- Turns a tubular screw that sets one edge guide of a strip table: 3.5 mm a turn, up to 75 turns for a full change of width.
- Datum: a shoulder on the screw. In front of it is a seat of 36 mm diameter, 74 mm long, with a key of 10 x 8 x 40 mm centred 38 mm from the shoulder.
- Behind the shoulder, a bearing's ring ends after 7 mm.
- A second wheel, 126 mm in diameter, turns on the same axis. It begins 2 mm beyond the seat's end and is worked separately, so fingers need room between the two.
- Hand force: up to 150 N at the rim. Gloves and oil.
- 120 a year.

Two wheels on one axis must be told apart and gripped apart. I make this one 172 mm across, so its rim stands 23 mm outside the other, and I put the rim at the rear end of the seat. It is 20 mm thick, which leaves 56 mm for a gloved hand before the front wheel.

The hub fills the 74 mm seat. It is 96 mm in diameter at the web and tapers slightly to 92 mm. A keyway runs through the bore, and an M8 set screw bears on the middle of the key to keep the wheel from sliding. At 150 N the key passes only 13 N m.

A shallow recess between hub and rim leaves a web of 14 to 17 mm and gives the fingers an edge. The rim's corners are rounded by 5 mm.

It is turned from aluminium 6061: light to spin through 75 turns, and free of rust without paint. At 120 a year, a casting wouldn't repay its tooling.

CAD program (CadQuery, mm):

```python
"""Large handwheel.

z = 0 is the shoulder of the screw, and the front is toward -z.
Only NEAR_KEY counts from the middle of the strip, where the shoulder is at -420: bore, middle of the key, its length.
"""

import cadquery as cq

KEY = (10, 3.3)  # DIN 6885, shafts up to 38: width, in hub
LEAD_IN = 0.5
SET_SIZE = 8

LARGE_RECESS = (48, 72, -20)
NEAR_KEY = (36, -458, 40)

hub, rim, z = LARGE_RECESS
d = NEAR_KEY[0]
screw_z = NEAR_KEY[1] + 420
hub_d = 96
width, depth = KEY

# the wheel with its bore
wheel = (
    cq.Workplane("XZ")
    .polyline([(d / 2, 0), (86, 0), (86, z), (rim, z), (rim - 3, -13), (hub, -18), (hub - 2, -74), (d / 2, -74)])
    .close()
    .revolve(360, (0, 0, 0), (0, 1, 0))
)

# a lead-in at each end of the bore
wheel = wheel.edges(cq.selectors.RadiusNthSelector(0)).chamfer(LEAD_IN)

# round corners in the recess
wheel = wheel.edges("%CIRCLE").filter(
    lambda e: min(abs(e.radius() - hub), abs(e.radius() - (rim - 3))) < 0.01
).fillet(6.5)

# round corners on the rim
wheel = wheel.edges(cq.selectors.RadiusNthSelector(-1)).fillet(5)

# the keyway at +y and a set screw's hole over the key
keyway = cq.Workplane("XY", origin=(0, 0, -74)).box(width, d / 2 + depth, 74, centered=(True, False, False))
screw_hole = cq.Workplane("XZ", origin=(0, 0, screw_z)).circle(SET_SIZE / 2).extrude(-(hub_d / 2 + 1))

result = wheel.cut(keyway).cut(screw_hole)
```
